Four of these double gears go into each floor robot, one in every wheel and brush drive, so 400,000 a year. Each turns on a fixed 2 mm steel pin between two faces 9.3 mm apart, and passes on up to 0.072 N m, giving 0.3 N m at the output, at speeds up to about 600 rpm, greased. All gears are of module 0.5 and 20°. The driver is a nylon gear with 16 teeth and a profile shift of +0.3, 13.25 mm away; the driven one is nylon with 50 teeth and a shift of -0.3, 15.5 mm away. Measured from one end of this gear, the driver's teeth lie from 0 to 5.2 mm and the driven gear's from 4.5 to 9 mm.

The centre distances settle the teeth: 37 to mesh with 16, and 12 to mesh with 50. Moulded acetal is strong for a small gear and runs well against nylon.

Twelve teeth would be undercut at the root, so they have a shift of +0.3, and the 37 have -0.3 to keep the distance. The large gear is 3.8 mm wide, which stays 0.7 mm clear of the 50-tooth gear; the small one takes the other 5.2 mm and covers its whole 4.5 mm face. There 0.3 N m / 12.5 mm = 24 N. At a tooth's tip this bends it with 20 N, 1.09 mm above a root 0.78 mm thick: 20 x 1.09 / (4.5 x 0.78² / 6) = about 48 MPa, where acetal yields at some 65 MPa. Sharp corners at the roots would raise the stress further and could start cracks, so all teeth have a radius of 0.15 mm there, which still clears the tips of both mating gears. With it the stress in the 12 teeth peaks at about 1.3 x 48 = 62 MPa, just under yield.

A recess 2.2 mm deep leaves a 1.6 mm web and keeps the section even, so the teeth stay round. The bore is 2.1 mm with chamfered mouths.

The model, in build123d:

```python
"""Third gear."""

import functools
import math
from build123d import *

FINE = 0.6
LEAD_IN = 0.3  # chamfer at the mouths of bores
MODULE, SHIFT, BACKLASH = 0.5, 0.3, 0.1
ROOT_R = 0.15  # in the corners of the tooth roots
CLUSTERS = [(32, 17), (36, 16), (37, 12)]
GEAR_L = 9
GEAR_FACE = 3.8
PIN_D = 2
CUT = Mode.SUBTRACT


def tan(degrees):
    return math.tan(math.radians(degrees))


def polar(r, degrees, centre=(0, 0)):
    return centre[0] + r * math.cos(math.radians(degrees)), centre[1] + r * math.sin(math.radians(degrees))


def outline(points, plane=Plane.XY):
    """A closed sketch through the corners (x, y) or (x, y, radius)."""
    with BuildSketch() as sketch:
        with BuildLine():
            Polyline(*[p[:2] for p in points], close=True)
        make_face()
        for x, y, radius in (p for p in points if len(p) > 2 and p[2]):
            fillet(sketch.vertices().sort_by_distance((x, y, 0))[0], radius)
    return plane * sketch.sketch


def prism(sketch, z0, z1, angle=FINE):
    """The sketch, true to size at z0, extruded to z1; it narrows on the way by the draft angle, or widens if that is negative."""
    way = Vector(0, 0, 1 if z1 > z0 else -1)
    solid = Solid.extrude(Pos(0, 0, z0) * sketch.face(), way * abs(z1 - z0))
    walls = [f for f in solid.faces() if f.bounding_box().size.Z > abs(z1 - z0) / 2]
    return solid.draft(walls, Plane((0, 0, z0), z_dir=way), angle) if angle else solid


def post(d, z0, z1, at=(0, 0), angle=FINE):
    """A round post or hole of diameter d at z0 that widens toward z1 by the draft angle."""
    plane, height = Plane((*at[:2], z0), x_dir=(1, 0, 0), z_dir=(0, 0, z1 - z0)), abs(z1 - z0)
    return Solid.make_cone(d / 2, d / 2 + height * tan(angle), height, plane) if angle else Solid.make_cylinder(d / 2, height, plane)


def bore(d, z0, z1, at=(0, 0)):
    return post(d, z0, z1, at, 0)


def lead_in(d, mouth, inward, at=(0, 0), size=LEAD_IN):
    """The chamfer at the mouth of a bore that runs up (1) or down (-1) from there."""
    return post(d, mouth + inward * size, mouth, at, 45)


def turned(profile, start=0, sweep=360):
    """The profile (r, z) revolved about z."""
    return Rot(0, 0, start) * Solid.revolve(outline(profile, Plane.XZ).face(), sweep, Axis.Z)


@functools.cache
def teeth(count, shift):
    """An involute wheel with a tooth on +x."""
    pitch, alpha = MODULE * count / 2, math.radians(20)
    base, tip, root = pitch * math.cos(alpha), pitch + MODULE * (1 + shift), pitch - MODULE * (1.25 - shift)

    def half(r):
        roll = math.acos(min(base / r, 1))
        thick = MODULE * (math.pi / 2 + 2 * shift * math.tan(alpha)) - BACKLASH / 2
        return math.degrees(thick / 2 / pitch + math.tan(alpha) - alpha - math.tan(roll) + roll)

    start, step, edges = max(base, root), 360 / count, []
    flank = (start, (start + tip) / 2, tip)
    for k in range(count):
        rise, fall = ([polar(r, k * step + way * half(r)) for r in flank] for way in (-1, 1))
        edges += [Edge.make_three_point_arc(*rise), Edge.make_line(rise[2], fall[2]), Edge.make_three_point_arc(*fall[::-1])]
        gap = [fall[0], polar(start, (k + 1) * step - half(start))]
        if base > root:
            gap[1:1] = [polar(root, k * step + half(start)), polar(root, (k + 1) * step - half(start))]
        edges += [Edge.make_line(a, b) for a, b in zip(gap, gap[1:])]
    wheel = Face(Wire(edges))
    return wheel.fillet_2d(ROOT_R, [v for v in wheel.vertices() if math.hypot(v.X, v.Y) < root + 0.01])


def cluster_gear(large, small):
    hub, rim = MODULE * small / 2 - 0.5, MODULE * large / 2 - 2.2
    with BuildPart() as gear:
        add([prism(teeth(large, -SHIFT), 0, GEAR_FACE, 0), prism(teeth(small, SHIFT), GEAR_FACE, GEAR_L, 0)])
        add(turned([(hub, 0), (rim, 0), (rim - 0.1, 2.2), (hub + 0.1, 2.2)]), mode=CUT)
        add([bore(PIN_D + 0.1, 0, GEAR_L), lead_in(PIN_D + 0.1, 0, 1), lead_in(PIN_D + 0.1, GEAR_L, -1)], mode=CUT)
    return gear.part


result = cluster_gear(*CLUSTERS[2])
```
